A 13 kg sheet-steel blower housing hangs from the underside of a 2 mm deck, its outlet passing up through an opening, and each of its two upright sides needs a part that joins it to the deck. The outlet is 411 mm from front to back; the deck has 5.5 mm holes 15 mm out from the housing's side, 150 mm in front of and behind the outlet's centre, and 4.2 mm tapping screws come down through them. The blower runs without a break, only the deck's upper side can be reached once it is in place, and 1600 are needed a year.

Each side carries half the housing, about 64 N, so strength is easy; what matters is a joint that stays tight under vibration and is driven from above. A plain angle does it: one leg welded to the housing's side, the other flat under the deck.

I make it from 1.5 mm galvanised sheet, thicker than the 1.2 mm of the housing, so that the screw threads get more metal. Two 3.2 mm pilot holes, 300 mm apart, take the 4.2 mm screws.

The legs are 28 mm, which leaves 13 mm outside the line of the holes. At 360 mm long it supports most of the outlet's 411 mm and stops short of its corners. It is laser cut with its holes and folded once on the brake.

The part in FreeCAD (millimetres):

```python
"""Cleat."""

import math

import FreeCAD as App
import Part
from FreeCAD import Vector

SHEET = 1.5
PILOT = 3.2
SIDES = (-1, 1)

LEG = 28
LENGTH = 360
INNER_R = SHEET
OUTER_R = INNER_R + SHEET

# Folded angle, with its outer corner along the Y axis
y = -LENGTH / 2
bend = Vector(OUTER_R, y, -OUTER_R)
diagonal = Vector(-math.sqrt(0.5), 0, math.sqrt(0.5))

outer_top = Vector(OUTER_R, y, 0)
outer_side = Vector(0, y, -OUTER_R)
inner_top = Vector(OUTER_R, y, -SHEET)
inner_side = Vector(SHEET, y, -OUTER_R)

profile = Part.Wire([
    Part.makeLine(outer_top, Vector(LEG, y, 0)),
    Part.makeLine(Vector(LEG, y, 0), Vector(LEG, y, -SHEET)),
    Part.makeLine(Vector(LEG, y, -SHEET), inner_top),
    Part.Arc(inner_top, bend + diagonal * INNER_R, inner_side).toShape(),
    Part.makeLine(inner_side, Vector(SHEET, y, -LEG)),
    Part.makeLine(Vector(SHEET, y, -LEG), Vector(0, y, -LEG)),
    Part.makeLine(Vector(0, y, -LEG), outer_side),
    Part.Arc(outer_side, bend + diagonal * OUTER_R, outer_top).toShape(),
])
angle = Part.Face(profile).extrude(Vector(0, LENGTH, 0))

# Pilot holes under the deck screws
holes = [
    Part.makeCylinder(PILOT / 2, SHEET + 2, Vector(15, s * 150, -SHEET - 1))
    for s in SIDES
]
result = angle.cut(holes)

Part.show(result)
```
